On each side of a small robot, two coil springs press a driven wheel to the floor, and this part passes their force to the block that holds the wheel's axle. From the axle line at the block's middle (x outboard, y rearward, z up, mm), the block's rear face is at y 19 with M6 threads at x ±12, z −28; the springs, 22 in diameter, stand at x ±13, y 52, with their lower ends at z 24.8, round fixed upright M8 bolts. Block and part rise and fall 15 mm and move up to 1.9 mm forward as they do; on the bolts, M8 nuts 6.8 high, which stand on the chassis top at z −1, stop the part's fall, and rubber sleeves 16 in diameter inside the springs stop its rise; the wheel runs at x 28, the chassis opening ends at x −29 and y 31, the load reaches 270 N when the wheel carries half the robot, and 4,000 are needed a year.

The force has to step 33 mm back from the block's face and up over the chassis. One bend does it: an upright leg on the block and a shelf under the springs. I cut it by laser from 4 mm S235, bend it and zinc it.

At full swing the 270 N acts 33 mm from the leg's middle, so 8,900 Nmm. At the leg's two 6.6 mm screw holes, 38.8 mm of width remains, with a section modulus of 103 mm³. That gives 86 MPa, little more than a third of yield.

The width of 52 mm carries both springs and clears the wheel by 2 mm and the chassis by 3 mm.

The bolts stand still while the shelf moves forward. Their holes are therefore slots, 9 mm wide and 11.5 mm long, set 1 mm behind the bolts' centres. At full swing the bolt still has 0.8 mm left.

The part in build123d (millimetres):

```python
"""Spring bracket. Here z counts from the floor: the axle line lies at z 85."""

import math
from build123d import *

CHASSIS_Z = 78
CHASSIS_T = 6
CHASSIS_TOP = CHASSIS_Z + CHASSIS_T
CLAMP_HALF = 19
CLAMP_SCREWS = (24, 26)
TRAVEL = 15
BRACKET_W, BRACKET_T, BRACKET_Z, BRACKET_FOOT, BRACKET_END, BRACKET_SCREW_Z = 52, 4, CHASSIS_TOP + 6.8 + TRAVEL, 46, 68, 57
SPRING_X, SPRING_Y = 13, 52
CLEAR = {2: 2.4, 3: 3.4, 4: 4.5, 6: 6.6, 8: 9, 10: 11}
CUT = Mode.SUBTRACT


def both_sides(places, way=1):
    return [(side * x, way * y) for x, y in places for side in (-1, 1)]


def level(z):
    return Plane.XY.offset(z)


def astern(y, z=0, x=0):
    return Plane((x, y, z), (-1, 0, 0), (0, 1, 0))


def contour(corners, closed=True):
    """Lines through corners (u, v); a corner (u, v, r) is rounded."""
    points, runs = [Vector(c[:2]) for c in corners], []
    for k, (corner, p) in enumerate(zip(corners, points)):
        if len(corner) < 3:
            runs.append([p])
            continue
        a, b = (points[k - 1] - p).normalized(), (points[(k + 1) % len(points)] - p).normalized()
        half = math.acos(a.dot(b)) / 2
        reach, rise = corner[2] / math.tan(half), corner[2] / math.sin(half) - corner[2]
        runs.append([p + a * reach, p + (a + b).normalized() * rise, p + b * reach])
    found = []
    for k, run in enumerate(runs):
        if len(run) == 3:
            found.append(Edge.make_three_point_arc(*run))
        if (closed or k + 1 < len(runs)) and (run[-1] - runs[(k + 1) % len(runs)][0]).length > 1e-6:
            found.append(Edge.make_line(run[-1], runs[(k + 1) % len(runs)][0]))
    return found


def outline(corners):
    face = Face(Wire(contour(corners)))
    return face if face.normal_at().Z > 0 else -face


def inset(profile, wall):
    """The profile a wall further in."""
    points = [Vector(c[:2]) for c in profile]
    inward = [Vector(0, 0, 1).cross(b - a).normalized() for a, b in zip(points, points[1:])]
    moved = []
    for corner, p, m, n in zip(profile, points, inward[:1] + inward, inward + inward[-1:]):
        q = p + (m + n) * (wall / (1 + m.dot(n)))
        moved.append((q.X, q.Y, *[r - math.copysign(1, m.cross(n).Z) * wall for r in corner[2:]]))
    return moved


def folded(corners, thickness):
    """The section (y, z) of bent sheet that lies left of the line; each inside radius is one thickness."""
    points = [Vector(c) for c in corners]
    radii = [thickness * (2 if (b - a).cross(c - b).Z > 0 else 1) for a, b, c in zip(points, points[1:], points[2:])]
    line = [corners[0], *((*c, r) for c, r in zip(corners[1:], radii)), corners[-1]]
    return outline(line + inset(line, thickness)[::-1])


SPRING_BRACKET_LINE = [(CLAMP_HALF + BRACKET_T, BRACKET_FOOT), (CLAMP_HALF + BRACKET_T, BRACKET_Z), (BRACKET_END, BRACKET_Z)]

with BuildPart() as bracket:
    with BuildSketch(Plane.YZ):
        add(folded(SPRING_BRACKET_LINE, BRACKET_T))
    extrude(amount=BRACKET_W / 2, both=True)
    with BuildSketch(level(BRACKET_Z)):  # slots, as the bracket moves forward when it rises or falls
        with Locations(both_sides([(SPRING_X, SPRING_Y + 1)])):
            SlotOverall(11.5, CLEAR[8], rotation=90)
    extrude(amount=BRACKET_T, mode=CUT)
    with Locations([astern(CLAMP_HALF, BRACKET_SCREW_Z, side * CLAMP_SCREWS[0] / 2) for side in (-1, 1)]):
        Hole(CLEAR[6] / 2)

result = bracket.part
```
